- Anchors the lower end of a sloping stay rod to the tip of a boom rail.
- Datum: the rail's flat top and its free end. The rail is 40 mm wide, of 3 mm steel, with outer corners of 6 mm radius.
- The stay, Ø12, comes from the boom's root along the rail's middle and falls 8° toward the tip. Its axis is 48.4 mm above the rail's top at 32 mm from the end.
- It ends in an M12 nut on a 24 mm washer, turned with a spanner from the tip side.
- Pull: 4.5 kN along the stay.
- A steel plate will be welded over the lug's outer side and the rail's web.
- The lug may pass the rail's end by 5 mm at most.
- Outdoor use isn't planned; it is painted with the rail.
- Needed: 120 a year.

The nut needs a seat square to a stay that slopes 8°. A piece of channel sawn at 8° across its foot leans by that angle when it stands on the rail, so its web is the seat and nothing has to be bent or milled.

The channel is 40 mm wide like the rail, with 25 mm legs and 4 mm walls. Its web faces the boom's root and its legs point to the tip. Between them 32 mm are free for the 24 mm washer and the spanner. The 13 mm hole is 47.9 mm up the web, which is 64 mm high.

The pull bends the lug at its foot: 4.5 kN × 47.9 mm = 216 N·m. The channel has 1,156 mm³ at the edges of its legs, so it sees 186 MPa without counting the side plate. That is about half the yield of S355, which also welds well.

The part in build123d (millimetres):

```python
"""Stay lug. Channel that leans on the rail with its web square to the stay.

Drawn upright, so its foot slopes 8 degrees here: z runs up the web and y along the stay toward the tip.
The origin is the middle of the foot of the web's root-side face, on the rail's top and 32 mm from the rail's end.
"""

import math
from build123d import *

HEAD_Z = 2622
RAIL_H = 80
RAIL_W = 40
RAIL_Z = 2690
STAY_D = 12
STAY_ANGLE = 8
BEAM_Z = 544
LUG_X = 2758
LUG_LEG = 25
LUG_T = 4
LUG_H = 64
STAY_RISE, STAY_SIN, STAY_COS = HEAD_Z + BEAM_Z - RAIL_Z - RAIL_H / 2, math.sin(math.radians(STAY_ANGLE)), math.cos(math.radians(STAY_ANGLE))
LUG_HOLE_Z = STAY_RISE * STAY_COS - LUG_X * STAY_SIN


def facing(at, way, x=None):
    """A place whose z points the given way."""
    return Location(Plane(origin=at, z_dir=way, x_dir=x))


def hole(at, along, d, depth, **more):
    """A drilled hole; depth is that of its full diameter."""
    return dict(at=list(at), along=list(along), d=d, depth=depth, **more)


def drilled(holes):
    """The metal that drills, taps, reamers and countersinks take out."""
    cuts = []
    for h in holes:
        wide, deep = h.get("tap", h.get("ream", h["d"])), h.get("tap_depth", h["depth"])
        mouth = [(h["countersink"] + 1, -0.5), (wide, (h["countersink"] - wide) / 2)] if "countersink" in h else [(wide, -0.5)]
        step = [(h["d"], deep), (h["d"], h["depth"])] if "tap" in h else []
        point = [(0, h["depth"] + (0 if h.get("flat") else 0.3 * h["d"]))]
        section = Face(Wire.make_polygon([(d / 2, 0, z) for d, z in [(0, -0.5), *mouth, (wide, deep), *step, *point]]))
        cuts.append(facing(h["at"], h["along"]) * Solid.revolve(section, 360, Axis.Z))
    return cuts


LUG_HOLES = [hole((0, 0, LUG_HOLE_Z), (0, 1, 0), STAY_D + 1, LUG_T + 1)]

with BuildPart() as lug:
    with BuildSketch():
        Rectangle(RAIL_W, LUG_LEG, align=(Align.CENTER, Align.MIN))
        with Locations((0, LUG_T)):
            Rectangle(RAIL_W - 2 * LUG_T, LUG_LEG, align=(Align.CENTER, Align.MIN), mode=Mode.SUBTRACT)
    extrude(amount=LUG_H)
    split(bisect_by=Plane.XY.rotated((STAY_ANGLE, 0, 0)))
    add(drilled(LUG_HOLES), mode=Mode.SUBTRACT)

result = lug.part
```
